Back half of a toy robot's head; it carries all the electronics.

- Datum: middle of the head's seam; x sideways, y backward, z up.
- Face half: spigots 3.3 mm across and 1 mm high at (±11.8, 17.5) and (±11.2, -18.4), for 8 mm screws driven from behind.
- Cells: a stack 11.6 mm across and 16.2 mm long along x, centred at y = 17.5, z = -7, changed from outside. A sprung metal contact stands at each end, its back 10.4 mm from the middle.
- Cell door: closes on a ledge at y = 20.5, with an M2 screw at x = 14.2 that is opened often.
- Board: back face at y = 2.6, screws at (±9.2, 9.7).
- Speaker 20 mm across, rim at y = 9.2, z = 1. Microphone sleeve 5.4 mm across at (-14.7, -13.2).
- Push button 7.2 mm across at z = 15.6.
- Neck: half the pocket of a soft friction cup, 9.1 mm across, that grips a 7 mm ball at z = -20.
- Ear caps: one on each flat side, with a tab 9 mm high and 2 mm thick that lies across the seam; its 3.5 mm hole, at (±16, 3), goes over a peg on this shell.
- Drops of 1 m with cells in; 200,000 a year.

Live contacts press straight into this shell, so it has to insulate: ABS, moulded in its final colour, with 1.4 mm walls, 1.2 mm at the flat sides.

One core forms the inside from the seam: board posts, a speaker seat with a duct to nine 1.6 mm holes, the microphone's seat and port, the button's guide and half the neck socket. The cell bay is formed from outside.

Shoulders in the bay stand 16.5 mm apart at the floor and take the cells' shock before a contact is flattened. Polarity signs are sunk in the floor. The door's screw gets a hole for a brass insert, since a thread cut in ABS would wear out.

The four screws sit in tubes with seats for the face's spigots. The outer ends of their recesses open to crown and jaw, which avoids a feather edge where the head curves away.

The model, in CadQuery:

```python
"""Rear head shell."""

import math
import cadquery as cq

DRAFT, BOSS_DRAFT, ROUNDNESS = 1.5, 1.2, 0.15
WALL = 1.4
SEAM = 0.1  # each rim stands back by this, so that the spigots seat first and the screws load the joints
PLAY = 0.1
PILOT_D = 1.6
CLEAR_D = 2.3
RECESS_D = 4.3
SHORT_SCREW = 6
BOSS_D, TUBE_D = 4.1, 6.6  # round a pilot and round a recess
SPIGOT_D, SPIGOT_H = 3.4, 1  # locates one shell in the other
SCREW_SEAT = 2.8  # from a seam to the face under the screw's head
BALL_D = 7
CUP = [(4.55, -0.2), (4.5, 1.7), (3.5, 3.4), (1.9, 4.5), (0, 4.55)]  # the friction cup's outside: radius, height over the ball's centre
CUP_LIP = (3.9, -0.7)  # two lips reach past the ball's middle and snap over it
CUP_NOTCH_HALF = 2.2
CUP_FLAT = 4.35
POCKET_LEAD, MOUTH_BEVEL = 0.25, 4  # a chamfer round each pocket; degrees by which a mouth's edge clears the stem's root
SOCKET_HALF = 5.8  # the block round a cup
HEAD = dict(half=23.1, front=22.1, back=26.3, bottom=-23.7, waist=-4, top=22.3, across=3.1, corners=(2.35, 1.9, 5.7, 2.6))
HEAD_SIDE, SIDE_WALL = 19, 1.2  # the flat under each ear cap
NECK_DROP, NECK_MOUTH = 20, 57.5  # the ball's centre, and the mouth's half angle
NECK_RIBS, NECK_FLOOR = (1.6, 4.1), -0.3  # x of the ribs behind the cup's lands; the floor that they stand on, from the ball's centre
HEAD_SCREWS = [(s * x, z) for x, z in ((11.8, 17.5), (11.2, -18.4)) for s in (1, -1)]
CROWN_VENTS, CROWN_VENT_D = [(s * x, z) for x, z in ((6.7, 17.6), (7.7, 14.2)) for s in (1, -1)], 1.5
SCOOP_Y = (5.6, 9.4)  # from here the top and the bottom recesses lie open to crown and jaw, and leave no feather edge
EAR_TAB_W = 9
EAR_TAB_T = 2
EAR_PEG_X, EAR_PEG_Z, EAR_PEG_D = 16, 3, 3.4
BUTTON_Z = 15.6
BUTTON_D = 7.2
BUTTON_WING_T = 1.3
BUTTON_PLAY = 0.4  # before it meets the switch, so that no sum of tolerances holds the switch down
CELL_D = 11.6
CELL_Y, CELL_Z, BAY_HALF = 17.5, -7, 10.4
BAY_FLOOR = CELL_Y - CELL_D / 2 - 0.05
STOP_HALF, STOP_LEAD = 8.25, 0.8  # shoulders beside each contact take the cells' shock 0.2 past the stack's ends
SIGN_X, SIGN_L, SIGN_W, SIGN_SINK = 5.4, 4, 0.9, 0.2  # polarity signs in the floor, to IEC 62115
DOOR_X, DOOR_W, DOOR_H, DOOR_R, DOOR_LEDGE = -0.6, 25.6, 15.6, 4, 20.5
DOOR_SCREW_X, DOOR_EAR_W, DOOR_T = 14.2, 6.4, 1.2
TONGUE_W, TONGUE_L = 4.4, 1.5
INSERT_D = 3
INSERT_L = 4
RETAINER_D, RETAINER_T = 4, 0.4  # a washer under the door keeps its screw captive
CONTACT_W = 6.2
CONTACT_TAIL_W = 5.4
CONTACT_BACKING, CONTACT_SLIT = 4, 0.25  # the rib under the floor that the tail bears on, and the slit between it and the end wall
SPEAKER_Y, SPEAKER_Z, SPEAKER_DUCT_D = 9.2, 1, 17.6
GRILLE_D, GRILLE_PITCH, GRILLE_ROWS = 1.8, 3.1, ((4.2, 5), (7, 4))  # z and count
MIC_X, MIC_Y, MIC_Z, MIC_PORT_D = -14.7, 16.5, -13.2, 1.2
SLEEVE_D = 5.4
SLEEVE_L = 2.4
SLEEVE_SQUEEZE = 0.1
BOARD_Y = 1.6
BOARD_T = 1
BOARD_BOTTOM = -13.7
BOARD_SCREW_X = 9.2
BOARD_SCREW_Z = 9.7
BOARD_REST_X = 3.1  # two ribs behind the lower edge keep a press on the button from tipping the board
SPEAKER_D = 20
SWITCH_H = 5
X, Y, Z = cq.Vector(1, 0, 0), cq.Vector(0, 1, 0), cq.Vector(0, 0, 1)
SIDES = (1, -1)


def tan(degrees):
    return math.tan(math.radians(degrees))


def polar(radius, degrees):
    return radius * math.cos(math.radians(degrees)), radius * math.sin(math.radians(degrees))


def quarter(fullness):
    """A quarter of an oval of size 1, from (1, 0) to (0, 1). A share of a true circle gives its flats their draft."""
    ways = [polar(1, k / 2) for k in range(181)]
    return [(c * (r := ROUNDNESS + (1 - ROUNDNESS) / (abs(c) ** fullness + s ** fullness) ** (1 / fullness)), s * r) for c, s in ways]


def evenly(points, count):
    """count + 1 points at even steps along a line of points."""
    points = [cq.Vector(p) for p in points]
    run = [0]
    for a, b in zip(points, points[1:]):
        run.append(run[-1] + (b - a).Length)
    steps = [points[0]]
    for k in range(1, count):
        s = run[-1] * k / count
        i = sum(r <= s for r in run) - 1
        steps.append(points[i] + (points[i + 1] - points[i]) * ((s - run[i]) / (run[i + 1] - run[i])))
    return [*steps, points[-1]]


def oval(a0, a, a1, b0, b, b1, corners):
    """Points round an outline that runs from a0 to a1 and from b0 to b1, and is widest at a and b."""
    reaches = ((a1 - a, b1 - b, 1), (a0 - a, b1 - b, -1), (a0 - a, b0 - b, 1), (a1 - a, b0 - b, -1))
    fine = [(a + da * u, b + db * v) for (da, db, way), n in zip(reaches, corners) for u, v in quarter(n)[::way][1:]]
    start = len(fine) * 7 // 8
    return evenly(fine[start:] + fine[:start + 1], 36)[:-1]


def lofted(sections):
    rims = [cq.Edge.makeSpline(points, periodic=True, parameters=list(range(len(points) + 1))) for points in sections]
    return cq.Workplane(obj=cq.Solid.makeLoft([cq.Wire.assembleEdges([rim]) for rim in rims]))


def pebble(body, grow=0.0):
    """The surface of a pebble, or one so far outside or inside it."""
    waist = body["waist"]
    outline = oval(-body["front"] - grow, 0, body["back"] + grow, body["bottom"] - grow, waist, body["top"] + grow, body["corners"])
    side = [(x, size) for x, size in quarter(body["across"]) if size > 0.12]
    stations = evenly([(-x, size) for x, size in side] + side[::-1][1:], 16)
    return lofted([[cq.Vector(s.x * (body["half"] + grow), p.x * s.y, waist + (p.y - waist) * s.y) for p in outline] for s in stations])


def facing(at, along):
    """The plane through a point, square to a direction. Its x runs with x, or with y when it faces along x."""
    along = cq.Vector(along).normalized()
    across = Y if abs(along.x) > 0.9 else X
    return cq.Plane(cq.Vector(at), across - along * across.dot(along), along)


def put(at, along):
    return cq.Location(facing(at, along))


def group(parts):
    """Parts that stand clear of each other, as one."""
    return cq.Workplane(obj=cq.Compound.makeCompound([part.val() for part in parts]))


def pin(at, along, d, length, flare=-DRAFT):
    """A drafted pin or hole, d across where it starts."""
    if flare:
        solid = cq.Solid.makeCone(d / 2, d / 2 + length * tan(flare), length)
    else:
        solid = cq.Solid.makeCylinder(d / 2, length)
    return cq.Workplane(obj=solid.moved(put(at, along)))


def rounded(width, height, r, level=0.0):
    """A rectangle with round corners, so far above its plane."""
    return cq.Sketch().rect(width, height).vertices().fillet(r).moved(cq.Location(cq.Vector(0, 0, level)))


def bar(at, along, width, height, length, r=0.4, flare=-DRAFT):
    """A drafted bar or pocket with round corners, width by height where it starts."""
    grow = 2 * length * tan(flare)
    return (
        cq.Workplane(facing(at, along))
        .placeSketch(rounded(width, height, r), rounded(width + grow, height + grow, r, length))
        .loft(ruled=True)
    )


def prism(plane, corners, length, taper=0.0):
    """A straight prism, or one whose sides lean in by the taper and meet in sharp edges."""
    if not taper:
        return cq.Workplane(plane).polyline(corners).close().extrude(length)
    near = cq.Wire.makePolygon([plane.toWorldCoords(p) for p in corners], close=True)
    far = near.offset2D(-length * tan(taper), "intersection")[0].moved(cq.Location(plane.zDir * length))
    return cq.Workplane(obj=cq.Solid.makeLoft([near, far], True))


def turned(at, along, profile):
    """A body of revolution through points of radius and height, closed along its axis."""
    ends = [(0, p[1]) for p in (profile[-1], profile[0]) if p[0]]
    body = cq.Workplane("XZ").polyline([*profile, *ends]).close().revolve(360, (0, 0, 0), (0, 1, 0))
    return cq.Workplane(obj=body.val().moved(put(at, along) * cq.Location(cq.Vector(0, 0, 0), Z, 40)))


def beyond(along, level):
    """All that lies past a level along a direction."""
    return cq.Workplane(facing(along * level, along)).box(300, 300, 150, centered=(True, True, False))


def slab(half, draft=1):
    """All between two sides, half from the middle at the seam and drafted away from it."""
    far = half - 40 * tan(draft)
    return prism(cq.Plane(Z * -50, X, Z), [(half, 0), (far, 40), (-far, 40), (-half, 0), (-far, -40), (far, -40)], 150)


def cup_place(at, along):
    """The place of a friction cup that lies behind a ball along a direction; its flats face the two shells."""
    return cq.Location(cq.Plane(cq.Vector(at), Y.cross(along), along))


def cup_flats(half):
    return prism(cq.Plane(X * -6, Y, X), [(half + 0.02, -2), (half - 0.05, 5), (0.05 - half, 5), (-half - 0.02, -2)], 12)


def socket(at, along, way, seat):
    """The pocket for a cup, chamfered in the shell on that side of the seam, and a cone on which the ball bears so many degrees from its stem."""
    (rim, low), lip, key = CUP[0], CUP_LIP[1] - 0.05, CUP_NOTCH_HALF - PLAY
    cosine, sine = polar(1, seat)
    pocket = turned((0, 0, 0), Z, [(2, lip - 0.05), (CUP_LIP[0], lip), (rim, low - 0.05), *CUP[1:]])
    pocket = pocket.intersect(cup_flats(CUP_FLAT))
    for s in SIDES:
        start = cq.Plane(Y * -s, X * -s, Y * s)
        pocket = pocket.cut(prism(start, [(-key, -3), (key, -3), (key, low - 0.1), (-key, low - 0.1)], 7, -0.7))
    pocket = pocket.union(turned((0, 0, 0), Z, [((BALL_D / 2 + 0.01 + z * cosine) / sine, z) for z in (-3, 0)]))
    half = [(r - 0.2, z) for r, z in CUP[:3]] + [(CUP[3][0] - 0.1, CUP[3][1] - 0.2)]
    half[0] = (rim - 0.2, low + 0.3)
    start = cq.Plane(Y * (way * (SEAM + POCKET_LEAD + 0.2)), X * way, Y * -way)
    pocket = pocket.union(prism(start, half + [(-r, z) for r, z in half[::-1]], POCKET_LEAD + 0.25, -45))
    return cq.Workplane(obj=pocket.val().moved(cup_place(at, along)))


def mouth_wall(half_angle, far):
    """One wall of the opening in which a stem swings, along the opening and across it. Its edge is bevelled, so that the stop lies further out."""
    return [polar(2, half_angle + MOUTH_BEVEL), polar(BALL_D / 2, half_angle + MOUTH_BEVEL), polar(BALL_D / 2 + 0.5, half_angle), polar(far, half_angle)]


def mouth(at, along, half_angle):
    """The cone in which a stem swings; its wall is the joint's stop."""
    return turned(at, along, [(r, z) for z, r in mouth_wall(half_angle, 9)])


def screw_tube(at, along):
    """The tube round a screw's recess, with a seat for the other shell's spigot."""
    at = cq.Vector(at)
    return (
        pin(at + along * SEAM, along, TUBE_D, 30, BOSS_DRAFT)
        .cut(pin(at, along, SPIGOT_D + 2 * PLAY, SPIGOT_H))
        .cut(pin(at, along, CLEAR_D, SCREW_SEAT + 0.5, 0))
    )


def recess(at, along, seat=SCREW_SEAT):
    return pin(cq.Vector(at) + along * seat, along, RECESS_D, 25, BOSS_DRAFT)


def helmet(grow=0.0):
    """The head's outside, with a flat for each ear cap."""
    return pebble(HEAD, grow).intersect(slab(HEAD_SIDE + max(grow, -SIDE_WALL)))


def neck_block(along):
    """A floor with the ball's seat, and on it two ribs and a roof that hold half of the neck's cup."""
    floor, seam = NECK_FLOOR - NECK_DROP, along.y * SEAM
    return (
        bar((0, seam, floor - 3), along, 2 * SOCKET_HALF, 6, 28, flare=0.6)
        .union(bar((0, seam, -NECK_DROP), along, 2 * NECK_RIBS[1], 2 * SOCKET_HALF, 28, flare=0.6))
        .cut(bar((0, 0, floor + 2.2), along, 2 * NECK_RIBS[0], 4.2, 29, flare=-0.6))
    )


def head_seam(way):
    """What the two head shells share along their seam: the neck's socket and mouth, and a notch for each ear's tab."""
    notches = [bar((s * (EAR_PEG_X + 1), 0, EAR_PEG_Z), X * s, EAR_TAB_T + 2 * PLAY, EAR_TAB_W + 2 * PLAY, 5, r=0.1, flare=0) for s in SIDES]
    return [socket((0, 0, -NECK_DROP), Z, way, NECK_MOUTH + MOUTH_BEVEL + 2), mouth((0, 0, -NECK_DROP), -Z, NECK_MOUTH), *notches]


def door_outline(grow, start, flare):
    """The cell door's plan with its screw ear, from a level outward."""
    door = bar((DOOR_X, start, CELL_Z), Y, DOOR_W + 2 * grow, DOOR_H + 2 * grow, 10, r=DOOR_R + grow, flare=flare)
    ear = bar((DOOR_SCREW_X - 2, start, CELL_Z), Y, DOOR_EAR_W + 4 + 2 * grow, DOOR_EAR_W + 2 * grow, 10, r=2.6 + grow, flare=flare)
    return door.union(ear)


def cell_bay():
    """The room for the stack between its four shoulders, a channel for each contact, and in the floor a plus, a cell's outline and a minus."""
    floor, signs = cq.Vector(0, BAY_FLOOR, CELL_Z), cq.Vector(0, BAY_FLOOR - SIGN_SINK, CELL_Z)
    sections = []
    for y, lead in ((BAY_FLOOR, 0), (DOOR_LEDGE - 2, 0), (DOOR_LEDGE + 0.5, STOP_LEAD)):
        draft = 2 * (y - BAY_FLOOR) * tan(0.6)
        sections.append(rounded(2 * (STOP_HALF + lead) + draft, CELL_D + 0.4 + draft, 0.4, y - BAY_FLOOR))
    bay = cq.Workplane(facing(floor, Y)).placeSketch(*sections).loft(ruled=True)
    bay = bay.union(bar(floor, Y, 2 * BAY_HALF, CONTACT_W + 0.8, 12, flare=0.6))
    for x, width, height in ((SIGN_X, SIGN_L, SIGN_W), (SIGN_X, SIGN_W, SIGN_L), (-SIGN_X, SIGN_L, SIGN_W), (0.4, 2.6, 7.6), (-0.9, 1.8, 5.6)):
        bay = bay.union(bar(signs + X * x, Y, width, height, 1, r=0.2, flare=10))
    return bay


def rear_head_skin():
    return (
        helmet()
        .cut(group([recess((x, 0, z), Y) for x, z in HEAD_SCREWS]))
        .cut(group([bar((x, SCOOP_Y[z < 0] + 10, z), (x / 2, 0, z), RECESS_D - 0.2, 20, 6, r=1.8, flare=0) for x, z in HEAD_SCREWS]))
        .cut(door_outline(PLAY, DOOR_LEDGE, 1))
        .cut(cell_bay())
        .cut(pin((DOOR_SCREW_X, DOOR_LEDGE + 0.1, CELL_Z), -Y, INSERT_D, INSERT_L + 1.6, -0.5))
        .cut(pin((DOOR_SCREW_X, DOOR_LEDGE - RETAINER_T, CELL_Z), Y, RETAINER_D + 2 * PLAY, 1, DRAFT))
    )


def rear_head_room():
    board_top, seat = BOARD_Y + BOARD_T, SLEEVE_D / 2 - SLEEVE_SQUEEZE
    inside = helmet(-WALL)
    room = inside.union(beyond(-Y, -SEAM))
    # speaker: a duct to the grille, with a seat for the rim
    room = room.cut(pin((0, SPEAKER_Y - 2, SPEAKER_Z), Y, SPEAKER_D + 2.4, 22, 0.8))
    room = room.union(pin((0, SPEAKER_Y - 3, SPEAKER_Z), Y, SPEAKER_D + 0.3, 3, -1))
    room = room.union(pin((0, SPEAKER_Y - 1, SPEAKER_Z), Y, SPEAKER_DUCT_D + 1, 22, -0.8).intersect(inside))
    # cell bay, the door's ledge and its screw boss
    room = room.cut(bar((0, BAY_FLOOR - WALL, CELL_Z), Y, 2 * BAY_HALF + 2.6, CELL_D + 3, 18, r=3.2, flare=0.6))
    room = room.cut(bar((0, DOOR_LEDGE - 1.3, CELL_Z), Y, 2 * HEAD["half"], DOOR_H + 2.8, 9, r=3, flare=1))
    room = room.cut(bar((DOOR_SCREW_X + 0.8, DOOR_LEDGE - INSERT_L - 2.7, CELL_Z), Y, 8, 2 * INSERT_D, 13, flare=0.6))
    room = room.cut(neck_block(Y).cut(bar((0, BAY_FLOOR, CELL_Z), Y, 20, CELL_D + 3, 20)))
    room = room.cut(group([screw_tube((x, 0, z), Y) for x, z in HEAD_SCREWS]))
    room = room.cut(pin((0, board_top + SWITCH_H + BUTTON_WING_T + BUTTON_PLAY, BUTTON_Z), Y, BUTTON_D + 2.6, 20, 0.8))
    room = room.cut(pin((MIC_X, MIC_Y - SLEEVE_L - 0.3, MIC_Z), Y, SLEEVE_D + 2.2, 12, 0.6))
    for s in SIDES:
        room = room.cut(pin((s * BOARD_SCREW_X, board_top, BOARD_SCREW_Z), Y, BOSS_D, 24, 0.7))
        room = room.union(pin((s * BOARD_SCREW_X, board_top - 0.1, BOARD_SCREW_Z), Y, PILOT_D, SHORT_SCREW + 2, -0.7))
        room = room.cut(bar((s * (EAR_PEG_X + 0.6), EAR_TAB_T / 2 + PLAY, EAR_PEG_Z), Y, 5, EAR_PEG_D + 0.2, 24, flare=0.7))
        room = room.cut(bar((s * (BAY_HALF - 1), BAY_FLOOR - 0.9, CELL_Z - CELL_D / 2 - 1.5), Y, 4.4, 3, 14, flare=0.7))  # ties the bay to a screw's tube
        room = room.cut(bar((s * (BAY_HALF - 0.7), BAY_FLOOR - CONTACT_BACKING, CELL_Z), Y, 1.7, CONTACT_TAIL_W - 0.6, CONTACT_BACKING, flare=0.7))
        room = room.union(bar((s * (BAY_HALF - CONTACT_SLIT + 1.3), BAY_FLOOR + 0.15, CELL_Z), -Y, 2.6, CONTACT_TAIL_W, CONTACT_BACKING + 1, r=0.05, flare=0.6))
        room = room.cut(bar((s * BOARD_REST_X, board_top, BOARD_BOTTOM + 0.7), Y, 1.3, 3.8, BAY_FLOOR - board_top - 0.5, flare=0.7))
    room = room.union(bar((DOOR_X - DOOR_W / 2 - 0.7, DOOR_LEDGE - 7, CELL_Z), Y, TONGUE_L + 0.9, TONGUE_W + 0.5, DOOR_T + 7.1, flare=-0.7))
    room = room.union(pin((0, SPEAKER_Y - 3, BUTTON_Z), Y, BUTTON_D + 0.4, 22, -0.7))
    room = room.union(turned((MIC_X, MIC_Y, MIC_Z), Y, [(seat + 0.04, -3), (seat - 0.02, 0), (1.45, 0), (1.35, 2.5), (MIC_PORT_D / 2 + 0.1, 3), (MIC_PORT_D / 2 - 0.05, 9)]))
    room = room.union(group([pin(((k - (count - 1) / 2) * GRILLE_PITCH, DOOR_LEDGE - 2, z), Y, GRILLE_D, 9, -1) for z, count in GRILLE_ROWS for k in range(count)]))
    room = room.union(group([pin((x, SPEAKER_Y - 2, z), Y, CROWN_VENT_D + 0.2, 14, -0.7) for x, z in CROWN_VENTS]))
    for cutter in head_seam(1):
        room = room.union(cutter)
    return room.cut(group([pin((s * EAR_PEG_X, 1.5, EAR_PEG_Z), -Y, EAR_PEG_D, 3, -3) for s in SIDES]))


skin = rear_head_skin()
room = rear_head_room()

result = skin.cut(room)
```
